- Closes the nose of a fire-service drone over its radio, radar and cameras. It must be signal red, and the radar looks through it.
- Datum: the front face of the upright deck plate; heights from the underside of the deck's floor.
- Deck: M4 threads at ±134, height 18, and ±116, height 189. A closed-cell foam strip, 3 thick, lies round the edge and wants squeezing by a third.
- The deck's floor is 210 wide and runs 106 forward; a separate pan closes it from below.
- Radar: 150 wide, from height 34 to 78, reaching 134 forward.
- Two camera lenses, 16 across, at ±50 and height 95. Their tips reach 166 forward. Foam rings, 3 thick, sit on shoulders at 162.5.
- Rain and hose spray.
- 2,000 a year.

Metal would blind the radar, so the cover is a plastic shell. PC-ABS moulds in red and needs no paint. At 2,000 a year a mould pays for itself, with its sprue in the middle of the face.

The shell is 260 mm wide at the rim and 165 mm deep, with 2.5 mm walls. It narrows all the way forward, so it draws straight off the core.

All the plastic for the rim has to pass the bend 19 mm behind the face. On the inside this bend lies 2 mm further back, 144 mm from the rim, and 2 mm inside the outer bend's outline. That leaves at least 2.6 mm. Level with the outer bend and 3.25 mm inside it, it would thin the wall to between 1.2 and 1.7 mm all round. The bend 53 mm behind the face lies 1 mm further back on the inside and 2.5 mm in, which leaves at least 2.4 mm. Level and 2.75 mm in, it would leave 1.9 mm at the lower corners.

Four ears carry the M4 screws. Under each, a boss stands 2 mm proud and lands on the deck. That stops the foam at 2 mm however hard the screws are tightened.

Two 17.7 mm holes clear the lenses, whose tips stay 1 mm behind the front face. The face's inside lies 2 mm from the lens shoulders and squeezes the foam rings by a third as well. A notch at the bottom lets the cover slide over the deck's floor.

The model, in FreeCAD:

```python
"""Nose cover.

z = 0 is the rim, 2 mm in front of the deck plate's front face; y is the height from the underside of the deck's floor.
The REAR values belong to the tail's cover, which is drawn by the same functions.
"""

import math
import FreeCAD as App
import Part
from FreeCAD import Vector

FRONT = -1
REAR = 1
DECK_FLOOR = {FRONT: (210, 108), REAR: (168, 76)}
HOOD_WALL = 2.5
GASKET_GAP = 2
HOOD_BOSS = 7.5
HOOD_ROWS = {FRONT: [(0, 124, 0.5, 130, 40, 155, 88, 212), (112, 120, 3, 126, 42, 135, 84, 182), (146, 96, 30, 112, 60, 125, 76, 160), (165, 66, 68, 82, 80, 110, 60, 130)],
             REAR: [(0, 102, 1, 136, 70, 150, 96, 200), (80, 98, 16, 133, 77, 145, 92, 185), (98, 92, 25, 126, 81, 130, 86, 165), (108, 80, 37, 108, 85, 120, 76, 145)]}
HOOD_EARS = {FRONT: [(134, 18), (116, 189)], REAR: [(120, 18), (123, 181)]}
STEREO_Z = 95
STEREO_BASE = 100
CLEAR = {3: 3.4, 4: 4.5, 5: 5.5, 6: 6.6, 8: 9, 10: 11}
UP = Vector(0, 0, 1)


def tan(degrees):
    return math.tan(math.radians(degrees))


def rect(w, h, r=0, x=0, y=0):
    return [(x - w / 2, y - h / 2, r), (x + w / 2, y - h / 2, r), (x + w / 2, y + h / 2, r), (x - w / 2, y + h / 2, r)]


def both_sides(points):
    """Completes an outline that is symmetric about its second axis."""
    return points + [(-x, *rest) for x, *rest in reversed(points)]


def outline(points, inset=0):
    """A wire through corners (x, y) or (x, y, radius), drawn inset inside them."""
    if sum(a[0] * b[1] - a[1] * b[0] for a, b in zip(points, points[1:] + points[:1])) < 0:
        points = points[::-1]
    corners = []
    for before, here, after in zip(points[-1:] + points[:-1], points, points[1:] + points[:1]):
        corner = Vector(here[0], here[1], 0)
        into = (corner - Vector(before[0], before[1], 0)).normalize()
        out = (Vector(after[0], after[1], 0) - corner).normalize()
        turn = math.atan2(into.cross(out).z, into.dot(out))
        inward = UP.cross(into + out).normalize()
        tip = corner + inward * (inset / math.cos(turn / 2))
        radius = max(here[2] - math.copysign(1, turn) * inset, 0.3) if len(here) > 2 and here[2] else 0
        run = radius * abs(math.tan(turn / 2))
        corners.append([tip - into * run, tip + inward * math.copysign(radius / math.cos(turn / 2) - radius, turn), tip + out * run] if radius else [tip])
    edges = []
    for corner, following in zip(corners, corners[1:] + corners[:1]):
        if len(corner) == 3:
            edges.append(Part.Arc(*corner).toShape())
        if (following[0] - corner[-1]).Length > 1e-6:
            edges.append(Part.LineSegment(corner[-1], following[0]).toShape())
    return Part.Wire(edges)


def pad(points, start, stop, draft=0):
    """Extrudes an outline along z from start to stop; with draft it narrows toward stop."""
    base = outline(points).translated(Vector(0, 0, start))
    if draft:
        end_wire = outline(points, abs(stop - start) * tan(draft)).translated(Vector(0, 0, stop))
        return Part.makeLoft([base, end_wire], True, True)
    return Part.Face(base).extrude(Vector(0, 0, stop - start))


def posts(spots, d, start, stop, draft=0):
    """Round bosses or holes along z from start to stop; with draft they narrow toward stop."""
    way = Vector(0, 0, stop - start)
    if draft:
        return [Part.makeCone(d / 2, d / 2 - way.Length * tan(draft), way.Length, Vector(x, y, start), way) for x, y in spots]
    return [Part.makeCylinder(d / 2, way.Length, Vector(x, y, start), way) for x, y in spots]


def hood_outline(row):
    _, low, bottom, wide, foot, head, narrow, top = row
    return both_sides([(low, bottom, 8), (wide, foot, 14), (wide, head, 14), (narrow, top, 14)])


def hood_body(end, inset):
    """x across, y up, z outward from the rim."""
    rows = HOOD_ROWS[end]
    shares = ((0, 1), (0.4, 1), (0.8, 0.8), (1, 0.6))  # of the inset, backward and inward; with its bends level with the outer ones the wall would thin there
    wires = [outline(hood_outline(row), inset * inward).translated(Vector(0, 0, row[0] - inset * back)) for row, (back, inward) in zip(rows, shares)]
    return Part.makeLoft(wires, True, True)


def hood_ears(end):
    return [(sign * x, y) for x, y in HOOD_EARS[end] for sign in (-1, 1)]


def hood_notches(end):
    """Outlines across and outward, with the heights between which they are open: one for the deck's floor, and a second in the tail's cover only."""
    width, depth = DECK_FLOOR[end]
    notches = [(width / 2 + 1, depth - 1, -5, 22)] + [(77, 71, 170, 210)] * (end == REAR)
    return [(both_sides([(half + 2.5, -1), (half, deep, 3)]), low, high) for half, deep, low, high in notches]


end = FRONT

hood = hood_body(end, 0)
hood = hood.fuse([pad(rect(26, 15, 7, x - math.copysign(5.5, x), y), 0, 3, 1) for x, y in hood_ears(end)]).removeSplitter()
hood = hood.cut(hood_body(end, HOOD_WALL))
hood = hood.fuse(posts(hood_ears(end), HOOD_BOSS, 0, -GASKET_GAP, 2)).removeSplitter()
hood = hood.cut(posts(hood_ears(end), CLEAR[4], -GASKET_GAP, 3))
for notch, low, high in hood_notches(end):
    upright = App.Placement(Vector(0, low, 0), App.Rotation(Vector(1, 0, 0), 90))
    profile = Part.Face(outline(notch).transformed(upright.toMatrix()))
    hood = hood.cut(profile.extrude(Vector(0, high - low, 0)))
if end == FRONT:
    hood = hood.cut(posts([(sign * STEREO_BASE / 2, STEREO_Z) for sign in (-1, 1)], 18, 155, 170, 1))

result = hood.removeSplitter()
Part.show(result)
```
